Please design the bracket that carries a driven wheel and turns with it to steer. Datum: the wheel's axis where it meets the bracket's outer face; "in" is towards the vehicle.

- Outer face: a bearing housing with a 46 mm spigot, 3 mm long.
- 8 mm in: a gearmotor with a 54 mm square flange and a 46 mm pilot, 2 mm long. Four M5 screws on a 41 mm square clamp both. The 47 mm motor runs on inwards.
- The steering axis is upright, 35 mm in. From above, a hexagonal shaft, 9.92 mm across flats, reaches from 40 to 32 mm above the datum. It must have no play.
- Below, a pin with a 10 mm press seat has its shoulder 40 mm under the datum.
- Flanged bushes in the vehicle guide shaft and pin, their middles 44 mm above and 45 mm below the datum. The upper one's 22 mm flange, 40 mm above the datum, takes the upward thrust.
- A steering lever lies 32 mm below the datum, held from beneath by two M6 screws, 22 mm behind the axis and 22 and 46 mm in.

The drilled blank must also suit the other side of the vehicle, and fixed wheels that hang from four M6 screws at ±22 mm and the same depths.

Bumps: 345 N upwards, 50 mm outside the face. Steering: 20 N m. Wet, muddy. Five a year.

The interfaces ask for one upright wall and two level ones, 80 mm apart outside. That is a channel, so I saw it from aluminium channel with 8 mm walls, 64 mm wide, and need no weld. The 64 mm between the legs clears the 54 mm motor flange.

The back is bored 46 mm for both pilots. The lower leg has a reamed 10 mm seat for the pin. The upper one has a broached 10 mm hexagon, and an M4 set screw through the leg's end presses on a flat of the shaft to take out the play. The legs are 55 mm long, which leaves 15 mm of thread for that screw.

A bump bends the upper leg at its root: 345 N × 27 mm over 64 × 8² / 6 = 683 mm³ gives 14 MPa. The back is worse off. The bump acts 85 mm outside the steering axis, so the bushes, 89 mm apart, push sideways with 345 N × 85 / 89 = 329 N each. Beside the bore 18 mm of the back's width is left: 329 N × 45 mm over 18 × 8² / 6 = 192 mm³ gives 77 MPa, even without help from the flanges clamped to it. 6061-T6 yields at 240 MPa, so it holds.

Four tapped holes above and four countersunk ones below let the blank serve either side and the fixed wheels. Edges are tumbled.

CAD program (CadQuery, mm):

```python
"""Steering yoke."""

import math

import cadquery as cq

REAR_TRACK = 410
KINGPIN_X = 120
KINGPIN_OFFSET = REAR_TRACK / 2 - KINGPIN_X
KINGPIN_SEAT = 10
YOKE_W, YOKE_H, YOKE_LEG, YOKE_T, YOKE_FACE, YOKE_BORE = 64, 80, 55, 8, -50, 46
YOKE_SCREWS = [(s * 22, u) for s in (-1, 1) for u in (22, 46)]
MOTOR_PITCH = 41
CLEAR = {2.5: 2.9, 3: 3.4, 4: 4.5, 5: 5.5, 6: 6.6, 8: 9}

YOKE_KINGPIN = KINGPIN_OFFSET + YOKE_FACE
STEERING_HEX, SET_SCREW_Y = 10, (YOKE_H - YOKE_T) / 2

# The yoke's back lies on z = 0, its legs point to +z, +y is up.
top, bottom = YOKE_H / 2, -YOKE_H / 2

back_plate = cq.Workplane("XY", origin=(0, 0, YOKE_T))
upper_leg = cq.Workplane("XZ", origin=(0, top - YOKE_T, 0))
lower_leg = cq.Workplane("XZ", origin=(0, bottom, 0))
leg_end = cq.Workplane("XY", origin=(0, SET_SCREW_Y, YOKE_LEG))

part = (
    cq.Workplane("XY")
    .box(YOKE_W, YOKE_H, YOKE_LEG, centered=(True, True, False))
    .cut(back_plate.box(YOKE_W, YOKE_H - 2 * YOKE_T, YOKE_LEG - YOKE_T, centered=(True, True, False)))
)

# motor bore and screws
part = (
    part.copyWorkplane(back_plate)
    .pushPoints([(0, 0)])
    .hole(YOKE_BORE, YOKE_T)
    .copyWorkplane(back_plate)
    .rarray(MOTOR_PITCH, MOTOR_PITCH, 2, 2)
    .hole(CLEAR[5], YOKE_T)
)

# upper leg: M6 threads and the steering hex
part = (
    part.copyWorkplane(upper_leg)
    .pushPoints(YOKE_SCREWS)
    .hole(6, YOKE_T)
    .copyWorkplane(upper_leg)
    .pushPoints([(0, YOKE_KINGPIN)])
    .polygon(6, STEERING_HEX / math.cos(math.pi / 6))
    .cutBlind(-YOKE_T)
)

# lower leg: countersunk M6 screws and the kingpin seat
part = (
    part.copyWorkplane(lower_leg)
    .pushPoints(YOKE_SCREWS)
    .cskHole(CLEAR[6], round(2.24 * 6 + 0.1 * 2, 2), 90, depth=YOKE_T)
    .copyWorkplane(lower_leg)
    .pushPoints([(0, YOKE_KINGPIN)])
    .hole(KINGPIN_SEAT, YOKE_T)
)

# M4 set screw, from the leg's end into the hex
part = (
    part.copyWorkplane(leg_end)
    .pushPoints([(0, 0)])
    .hole(4, YOKE_LEG - YOKE_KINGPIN)
)

result = part
```
